Eight lithium cells stand in a row, and if one vents, its hot gas must run to the side walls inside a steel top-hat bar without reaching the live links beside it; this part seals the joint between that bar and the plastic cell holder below. Measured from the row's middle, the holder's flat top is 409.8 mm long and has eight slots on its centre line at 51.5 mm pitch, each 18 mm along the row and 26 mm across it, over cell vents of 14 x 24 mm, while tie eyes limit the width to 33 mm either side. The bar's brims lie 2 mm above the holder, flat from 17.5 to 31 mm either side of the centre line, and a road shock drives the row up against them with 4.0 kN; we need 8,000 a year.

A folded bar over 400 mm long will not lie perfectly even, so the seal has to follow it under little force. I chose flame-retardant silicone foam, 3 mm thick, which the 2 mm gap squeezes by a third. At an estimated 0.03 MPa, the brims then need only 0.03 x 2 x 13.5 x 410 = 330 N.

Two strips would seal as well, but one sheet of 409.8 x 62 mm keeps both sealing lines in place and shields the plastic between the vents from the gas. Its eight slots match the holder's, and clear each cell vent by 1 mm at the ends and 2 mm at the sides.

In the shock the foam sees 4,000 / 11,070 = 0.36 MPa and may go nearly flat; its recovery is to be tested.

A steel-rule die cuts outline and slots in one stroke. Adhesive on the foam holds it to the holder until the bar is on.

The model, in OpenSCAD:

```openscad
// Vent gasket. Lies on the holder as the floor of the gas duct, and seals under the hold-down bar's brims.

$fn = 96;

cell_t = 50;
cell_r = 3;
row_cells = 8;
separator_t = 0.25;
pad_gap = 1.5;
cell_pitch = cell_t + pad_gap;
row_l = row_cells * cell_pitch - pad_gap + 2 * separator_t;
holder_play = 0.6;
holder_l = row_l - 2 * holder_play;
vent_window = [26, 18];
hold_w = 62;
vent_gasket = [holder_l, hold_w, 3];  // free; the bar's brims squeeze it by a third

module rounded_rectangle(length, width, r) {
    offset(r)
        square([length - 2 * r, width - 2 * r], center = true);
}

// Slot along y; size is [overall length, width]
module slot(size) {
    hull()
        for (side = [-1, 1])
            translate([0, side * (size[0] - size[1]) / 2])
                circle(d = size[1]);
}

linear_extrude(vent_gasket[2])
    difference() {
        rounded_rectangle(vent_gasket[0], vent_gasket[1], cell_r);
        for (i = [0 : row_cells - 1])
            translate([(i - (row_cells - 1) / 2) * cell_pitch, 0])
                slot(vent_window);
    }
```
